Two of these stand upright in a quadcopter's nose and hold the camera between them, 19 mm apart. Use the camera's tilt axis as datum, x aft and y up.

The floor plate's top is at y = −17.5 and it is 3 mm thick. It has slots 2.8 mm wide, centred at x = 0 (6.3 mm long) and x = 21.25 (6.8 mm long). The roof plate's underside is at y = 17.5; it is 2 mm thick, with a slot 2.8 by 6.8 mm centred at x = 8.75. Where your part stands, the roof plate's front edge comes to x = −2.56.

The camera has M2 threads in each side, one on the axis and one 5.3 mm below it when level. It must tilt from level to at least 35 degrees up and stay where the pilot sets it. Its lens has a 13 mm front rim, 15 mm ahead of the axis, and a blow from ahead should land on your part first. The camera weighs 8 g. Keep it cheap: 20,000 a year.

Three tabs, two below and one above, locate the plate in the slots, so it needs no screws to the body. It is routed from 2.5 mm phenolic laminate, which leaves 0.3 mm of play in the slots. Holes of 1.6 mm clear the tab roots, so the shoulders seat flat.

The nose also rises in front of the roof plate, with a step at x = −2.8. A step at x = −2.5 would overlap the roof's front edge by 0.06 mm when the tabs are centred in their slots. The part can move 0.15 mm forward, so only 0.09 mm of play would be left lengthwise, and a routing error of 0.1 mm would jam it. At x = −2.8 the step clears the edge by 0.09 mm even with the part pushed fully aft.

The axis screw runs in a 2.2 mm hole. The second runs in an arc slot of 5.3 mm radius that spans 40 degrees; its ends stop the tilt, and tightening the screws clamps the camera by friction. A matching slot lies above the axis.

As the camera tilts, the lens rim reaches √(15² + 6.5²) = 16.3 mm forward. The rounded nose stands 16.8 mm ahead of the axis, so a flat obstacle meets it first, by only half a millimetre. A branch between the plates can still reach the lens.

The part is flat with plain edges, so the same piece fits either side.

The part in build123d (millimetres):

```python
"""Camera plate."""

from build123d import *

ARM_T = 8
LOWER_T = 3
TOP_T = 2
CHEEK_T = 2.5
STANDOFF_L = 35
Z_ARM = 13
Z_LOWER = Z_ARM + ARM_T
Z_DECK = Z_LOWER + LOWER_T
Z_TOP = Z_DECK + STANDOFF_L
Z_ROOF = Z_TOP + TOP_T
M2_CLEAR = 2.2
RELIEF_D = 1.6  # frees the corners at the tabs' roots
CAMERA_Y = -92
CAMERA_Z = Z_DECK + STANDOFF_L / 2
CAMERA_TILT_MAX = 40
FOOT_TABS = [(-95, -89), (-74, -67.5)]
HEAD_TAB = (-86.5, -80)
CHEEK_NOSE = [(-94.8, Z_TOP, 0), (-94.8, Z_ROOF, 0.5), (-98.5, Z_ROOF, 1), (-109.5, Z_DECK + 17, 6), (-102, Z_DECK, 1)]  # its step clears the roof plate's front edge
CHEEK_BACK = [(-67.5, Z_DECK + 7, 2), (-70.5, Z_DECK + 10, 2), (-86.5, Z_DECK + 12, 1.5), (-88.5, Z_DECK + 15, 1.5), (-80, Z_DECK + 29.5, 2)]
CAMERA_LOCK = 5.3


def outline(corners):
    """A face through (x, y, corner radius)."""
    with BuildSketch() as shape:
        Polygon(*[c[:2] for c in corners], align=None)
        for x, y, r in corners:
            if r:
                fillet(shape.vertices().sort_by_distance((x, y, 0))[0], r)
    face = shape.face()
    return face if face.normal_at().Z > 0 else -face


FRONT_TAB, REAR_TAB = FOOT_TABS
CHEEK_EDGE = [(y - CAMERA_Y, z - CAMERA_Z, r) for y, z, r in [
    *CHEEK_NOSE, (FRONT_TAB[0], Z_DECK, 0), (FRONT_TAB[0], Z_LOWER, 0.5), (FRONT_TAB[1], Z_LOWER, 0.5), (FRONT_TAB[1], Z_DECK, 0),
    (REAR_TAB[0], Z_DECK, 0), (REAR_TAB[0], Z_LOWER, 0.5), (REAR_TAB[1], Z_LOWER, 0.5),
    *CHEEK_BACK, (HEAD_TAB[1], Z_ROOF, 0.5), (HEAD_TAB[0], Z_ROOF, 0.5), (HEAD_TAB[0], Z_TOP, 0)]]
CHEEK_HOLES = [([(0, 0)], M2_CLEAR), ([(x, y) for x, y, r in CHEEK_EDGE if not r], RELIEF_D)]

with BuildPart() as plate:
    with BuildSketch():
        add(outline(CHEEK_EDGE))
        for start in (90, 270):
            SlotArc(Edge.make_circle(CAMERA_LOCK, start_angle=start - CAMERA_TILT_MAX, end_angle=start), M2_CLEAR, mode=Mode.SUBTRACT)
    extrude(amount=CHEEK_T)
    for places, d in CHEEK_HOLES:
        with Locations(*places):
            Hole(d / 2)

result = plate.part
```
